- Top plate of a cryopump's coldest array, at 10 to 20 K. It freezes air gases on top, shelters charcoal below, and links seven lower plates to the cold head.
- Cold face: 42 mm across, under the middle, with 41 mm indium foil between. Four M3 screws from above on a 35 mm circle, at 45° and every 90° on.
- A sensor's M3 thread in that face, 17.5 mm out at 180°, must be vented upward.
- Four upright combs at 0, 90, 180 and 270° carry the lower plates. Each is 7.5 mm wide and 2 mm thick. It comes up through this plate 22.3 to 29.8 mm from the axis, then shifts 3.2 mm outward to hook on.
- The next plate lies 13 mm lower. Charcoal, 1.5 mm thick, is glued underneath beyond radius 34 mm.
- Louvres above shade a circle 134 mm across.
- Load: 5 W at 20 K, and 5 N hanging from the combs.
- Little tooling money; 400 a year.

All the array's heat and weight pass through this plate, so it is 1.5 mm thick. Leaving out its holes, 5 W spread evenly round the combs' circle would flow to the foil with a drop of 5 × ln(29.8 / 20.5) / (2π × 1,000 × 0.0015) = 0.2 K. But the heat enters at four combs, each touching only about 3 × 2 mm of plate just outside its hole. From there 1.25 W spreads through the half circle that the hole leaves open, from about 1.25 to 8 mm radius, which adds 1.25 × ln(8 / 1.25) / (π × 1,000 × 0.0015) = 0.5 K. That makes about 0.7 K. At 0.5 mm it would be about 2 K, a real loss at 20 K.

OFHC copper conducts best here. The shape is an open dish, so it is spun over a simple former, then drilled in a jig and nickel-plated.

The middle is flat out to radius 46 mm. From there a skirt falls 13 mm to the level of the next plate, so a level view or one from above reaches none of the charcoal but its thin edge at the rim. The rim ends at 66.8 mm radius, just inside the louvres' shade. The knee has a 3 mm inside radius.

Four 8 mm holes pass the combs, whose section measures 7.8 mm across its corners, and stay 1 mm outside the cold face. Four 3.4 mm holes take the screws and a fifth vents the sensor's thread. There is also a 6 mm centre hole.

CAD program (FreeCAD, mm):

```python
"""Array top."""

import FreeCAD as App
import Part
from FreeCAD import Vector
from math import atan2, cos, radians, sin, tan


def around(r, count, start=0, at=(0, 0)):
    angles = [radians(start + 360 * k / count) for k in range(count)]
    return [(at[0] + r * cos(a), at[1] + r * sin(a)) for a in angles]


CLEAR = {3: 3.4, 4: 4.5, 5: 5.5}
ARRAY_SCREWS = around(17.5, 4, 45)
DIODE_AT = (-17.5, 0)
SPUN_T, SPUN_BEND = 0.6, 2
TIER_KNEE = 46
TIER_R = 66
TIER_DROP = 13
TIER_BEND = 3
TOP_HOLE = 6
TOP_T = 1.5
COMBS = 4
COMB_HOLE, COMB_HOLES = 8, around(26, COMBS)


def drill(shape, spots, d, start, end):
    """Holes at the spots, between two heights."""
    return shape.cut([Part.makeCylinder(d / 2, abs(end - start), Vector(x, y, min(start, end)))
                      for x, y in spots])


def dish(hole, knee, rim, drop, thickness=SPUN_T, bend=SPUN_BEND):
    """A spun plate: flat on z = 0 out to the knee, then a skirt that falls to the rim."""
    slope = atan2(drop, rim - knee)
    out = Vector(sin(slope), 0, cos(slope)) * thickness
    center = Vector(knee - bend * tan(slope / 2), 0, -bend)

    def bend_points(r):
        return [center + Vector(sin(a), 0, cos(a)) * r for a in (0, slope / 2, slope)]

    under = bend_points(bend)
    over = bend_points(bend + thickness)
    foot = Vector(rim, 0, -drop)
    start = Vector(hole / 2, 0, 0)
    top = Vector(hole / 2, 0, thickness)
    profile = Part.Wire([
        Part.LineSegment(start, under[0]).toShape(),
        Part.Arc(*under).toShape(),
        Part.LineSegment(under[2], foot).toShape(),
        Part.LineSegment(foot, foot + out).toShape(),
        Part.LineSegment(foot + out, over[2]).toShape(),
        Part.Arc(over[2], over[1], over[0]).toShape(),
        Part.LineSegment(over[0], top).toShape(),
        Part.LineSegment(top, start).toShape(),
    ])
    return Part.Face(profile).revolve(Vector(0, 0, 0), Vector(0, 0, 1), 360)


part = dish(TOP_HOLE, TIER_KNEE, TIER_R, TIER_DROP, TOP_T, TIER_BEND)
part = drill(part, COMB_HOLES, COMB_HOLE, 0, TOP_T)
part = drill(part, ARRAY_SCREWS + [DIODE_AT], CLEAR[3], 0, TOP_T)

result = part
Part.show(result)
```
